In a shaft-measuring cell, a pallet with the setting masters stands above the steel table on two of these supports.

- Datum: table top, z = 0. The pallet's flat underside lies at z = 110.
- The two supports stand 224 mm apart on the pallet's centre line. The pallet is 410 mm long along that line and 260 mm wide, and weighs about 3 kg loaded.
- From below, an M8 screw passes through the 20 mm table and reaches 15 mm above its top.
- From above, an M8 screw passes through the pallet and reaches 14 mm below its underside.
- A hand may lean on the pallet's long edge with 100 N, 130 mm from the centre line.
- Dry hall, occasional oil film.
- 24 a year.

The support is a plain post with a thread in each end, so round bar needs only sawing to 110 mm and tapping. I use 6061 aluminium, which doesn't rust.

The leaning hand sets the width. Suppose one post takes all of the 100 N. With a 40 mm diameter the pallet tips about an edge 20 mm from the screw, on a lever of 110 mm, which adds 550 N to the screw's pull. That is little for an M8, and the broad end also gives the pallet a steady seat.

Both threads are M8 in holes 22 mm deep. The screws enter 15 and 14 mm, so neither reaches the bottom before it clamps. The ends are alike, and the post can't be fitted upside down.

CAD program (FreeCAD, mm):

```python
"""Master stand."""

import FreeCAD as App
import Part
from FreeCAD import Vector

UP = Vector(0, 0, 1)
DOWN = Vector(0, 0, -1)

BASE_TOP = 750
TABLE_T = 20
TABLE = BASE_TOP + TABLE_T
STAND_D = 40
MASTER_Z = 880

top = MASTER_Z

stand = Part.makeCylinder(STAND_D / 2, top - TABLE)
stand = stand.cut([
    Part.makeCylinder(8 / 2, 22, Vector(0, 0, 0), UP),
    Part.makeCylinder(8 / 2, 22, Vector(0, 0, top - TABLE), DOWN),
])

result = stand
Part.show(result)
```
